Design the swinging carrier between the handle and the main springs of a circuit breaker. Positions are forward and up from its pivot axis, handle upright.

- **Pivot:** two 5 mm studs, each projecting 1.7 mm inward from frame walls 40.6 mm apart. Moving parts inside reach 18 mm from the centre plane.
- **Swing:** 20° forward to ON, 16° back to OFF, 3.5° more to reset.
- **Pins across it, 4 mm:** spring pin at (3, 24.8), reset pin at (-7.9, 22.2). The springs pull with up to 344 N together.
- **Handle:** sits on top, 30.7 mm up, and is screwed on from below.
- **ON stop:** a fixed 4 mm pin at (10.6, -3).
- **Welded contacts:** two hooks, 15 mm either side of centre, must catch the yoke at (19.5, 0). Each then pushes an estimated 150 N down and 210 N back.
- **Below:** a deck 8.5 mm under the pivot. On it, from 7 to 13.8 mm forward, lies a cross strip of the frame, its top 7 mm under the pivot.
- Greased; 100,000 a year.

Two legs must stand in the 2.3 mm between the frame walls and the moving parts, joined only at the top. A U of 1.5 mm sheet does this, 40.2 mm wide, with 0.2 mm to each wall.

- **Tabs.** Each leg's foot turns inward as a tab 5 mm wide, under a hook. The hook's 150 N down, 4.35 mm from the middle of the leg, bends the foot with 150 × 4.35 / (5 × 1.5² / 6) = 348 MPa, and its 210 N back twists it as well. Hence C45, hardened.
- **ON stop.** The legs' edge between pivot and tab, 2.8 mm above the pivot, lands on the fixed pin at 20°.
- **Holes.** The pivot holes are 5.15 mm. The 4.1 mm pin holes lie close to the top bends, where pierced holes would distort, so they are drilled in line after bending and before hardening.
- **Bends.** The inside radius is 2.25 mm, 1.5 times the thickness, as C45 cracks more easily than soft sheet.

It is made in a progressive die and zinc plated.

The model, in CadQuery:

```python
"""Yoke."""

from math import atan2, cos, degrees, hypot, radians, sin
import cadquery as cq

PITCH = 30
SIDES = (-1, 1)
SHEET = 1.5
PIN_D = 4
STUD_D = 5
PLAY = 0.15
YOKE_X = 20.1
PIVOT = cq.Vector(-6, 60)
CRADLE = cq.Vector(4.6, 57)
LEAN = 16
SWING = 36
YOKE_TOP = 30.7
YOKE_W = 15
YOKE_BEND = 2.25
EYE_R = 4.3
ANCHOR_ON_YOKE = (3, 24.8)
RESET_ON_YOKE = (-7.9, 22.2)
TAB, TAB_X, TAB_Z = (14.5, 19.5), 13, -0.8  # the yoke's tabs under the two hooks

reach = CRADLE - PIVOT
turn = radians(SWING - LEAN)
heel = reach.x * sin(turn) + reach.y * cos(turn) + PIN_D / 2  # lands on the fixed pin at ON

leg = (
    cq.Workplane("YZ")
    .polyline([
        (-4, heel), (TAB[0], heel), (TAB[0], -3), (TAB[1], -3), (TAB[1], 8),
        (YOKE_W / 2, 14), (YOKE_W / 2, YOKE_TOP), (-YOKE_W / 2, YOKE_TOP), (-YOKE_W / 2, 20),
    ])
    .close()
    .extrude(PITCH, both=True)
    .edges(cq.selectors.NearestToPointSelector((0, TAB[1], 8))).fillet(3)
    .edges(cq.selectors.NearestToPointSelector((0, YOKE_W / 2, 14))).fillet(3)
)

# the bent strip, open between the tabs
bottom = TAB_Z - SHEET / 2
height = YOKE_TOP - bottom
middle = (0, 0, bottom + height / 2)
inside = (
    cq.Workplane("XY", origin=middle)
    .box(2 * (YOKE_X - SHEET), 50, height - 2 * SHEET)
    .edges("|Y").fillet(YOKE_BEND)
)
gap = cq.Workplane("XY", origin=(0, 0, TAB_Z)).box(2 * TAB_X, 50, 2 * SHEET)
yoke = (
    cq.Workplane("XY", origin=middle)
    .box(2 * YOKE_X, 40, height)
    .edges("|Y").fillet(YOKE_BEND + SHEET)
    .cut(inside)
    .cut(gap)
    .intersect(leg)
)

# side arms from the stud to the reset pin
y, z = RESET_ON_YOKE
for s in SIDES:
    arm = (
        cq.Workplane("YZ", origin=(s * (YOKE_X - SHEET / 2), 0, 0))
        .center(y / 2, z / 2)
        .slot2D(hypot(y, z) + 2 * EYE_R, 2 * EYE_R, degrees(atan2(z, y)))
        .extrude(SHEET / 2, both=True)
    )
    yoke = yoke.union(arm)

stud_holes = cq.Workplane("YZ").circle((STUD_D + PLAY) / 2).extrude(PITCH, both=True)
pin_holes = (
    cq.Workplane("YZ")
    .pushPoints([ANCHOR_ON_YOKE, RESET_ON_YOKE])
    .circle((PIN_D + 0.1) / 2)
    .extrude(PITCH, both=True)
)
top_hole = cq.Workplane("XY", origin=(0, 0, YOKE_TOP - SHEET)).circle(3.2 / 2).extrude(SHEET)

result = yoke.cut(stud_holes).cut(pin_holes).cut(top_hole)
```
